A floor robot looks for stairs with infrared sensors behind small windows in its underside, about 22 mm above the floor; this is the window. It sits in a hole of 7.5 x 20 mm with 2 mm corners, through a wall 2.4 mm thick. All depths are from that wall's outer face. Behind it a black sensor holder, 8.5 x 24.4 mm, has its front face 3.8 mm deep. Two light tunnels of 6.1 x 8.2 mm open there, side by side along the length, and between them a blade of 5 x 1.4 mm stands 4.4 mm forward to keep the sender's light out of the receiver. Dust and brushed-up grit reach the window. 300,000 are needed a year, three to a robot.

Clear polycarbonate passes infrared and stands knocks, and injection moulding gives the window in one shot. The plug is 7.3 x 19.8 mm, 0.1 mm clear of the hole all round. Behind the wall a flange of 8.5 x 24.4 mm stops it from being pushed out and gives adhesive a seat on both wall and holder.

A pocket from the back leaves a pane 1.4 mm thick in front of the tunnels. A slot of 5.1 x 1.5 mm goes right through for the blade; without it, light would travel sideways inside the pane from sender to receiver. The blade ends 0.6 mm outside the wall, so two raised pads 0.6 mm high bring the window's face level with its tip; there the pane is 2 mm thick.

The slot does not part the window wholly. At each end of it 1.1 mm of clear plastic stays, and the tunnels, 0.9 mm wider than the pocket, would shine straight into that rim. The whole back face of the flange is therefore pad-printed black after moulding, with an ink that holds carbon black, since many black inks let infrared through. The ink must suit polycarbonate and carry the adhesive, as the holder is glued onto it. Some of the sender's light still enters the rim through the pocket's walls and gets past the blade, and the receiver could take it for floor at the edge of a stair. What still leaks is to be measured with no floor in front, and the sensor's threshold set above it.

The pocket and the slot widen toward the back by 1° a side, because polycarbonate shrinks onto the core that forms them and would grip it along straight walls. The slot has its 5.1 x 1.5 mm at the wall's outer face. At the back the pocket is 5.23 mm wide, which takes only 0.07 mm a side off the rim.

CAD program (build123d, mm):

```python
"""Cliff window."""

from build123d import *

WALL = 2.4
DRAFT, FINE = 1, 0.6  # degrees: pocket and slot; outer walls
WINDOW = (7.5, 20, 3.8)
CUP, TUNNEL, SEPTUM = (8.5, 24.4, 5.2), (6.1, 8.2), (5, 1.4, 4.4)  # the black holder behind each window, its two tunnels, and the blade between them: across, along, deep
SIDES = (1, -1)
CUT = Mode.SUBTRACT


def both(points):
    """Each point and its mirror image across the x axis."""
    return [(p[0], side * p[1], *p[2:]) for side in SIDES for p in points]


def rounded(length, width, radius=0, at=(0, 0)):
    with BuildSketch() as sketch:
        with Locations(at):
            RectangleRounded(length, width, radius) if radius else Rectangle(length, width)
    return sketch.sketch


def prism(sketch, z0, z1, angle=FINE):
    """The sketch, true to size at z0, extruded to z1; it narrows on the way by the draft angle, or widens if that is negative."""
    way = Vector(0, 0, 1 if z1 > z0 else -1)
    solid = Solid.extrude(Pos(0, 0, z0) * sketch.face(), way * abs(z1 - z0))
    walls = [f for f in solid.faces() if f.bounding_box().size.Z > abs(z1 - z0) / 2]
    return solid.draft(walls, Plane((0, 0, z0), z_dir=way), angle) if angle else solid


def window_pocket(back, face):
    """What is cut from the window for the holder: a pocket that leaves a thin pane, and a slot through it for the blade. Both widen toward the back."""
    wide, thick = SEPTUM[0] + 0.23, SEPTUM[1] + 0.23  # at the back; at the wall's outer face the draft leaves the slot 0.1 larger than the blade
    return [prism(rounded(wide, 2 * TUNNEL[1] + thick, 1), back, face - 1.4, DRAFT), prism(rounded(wide, thick), back, face + 1, DRAFT)]


across_rim, along_rim, deep = WINDOW
with BuildPart() as window:
    add(prism(rounded(across_rim - 0.2, along_rim - 0.2, 1.9), -WALL, 0))
    add(prism(rounded(*CUP[:2], 2), -deep, -WALL))  # flange; its whole back face is printed black against infrared
    add([prism(rounded(5.5, 6.8, 1.5, p), 0, 0.6, 30) for p in both([(0, 4.3)])])  # raised pads, flat with sloping sides
    add(window_pocket(-deep, 0), mode=CUT)

result = window.part
```
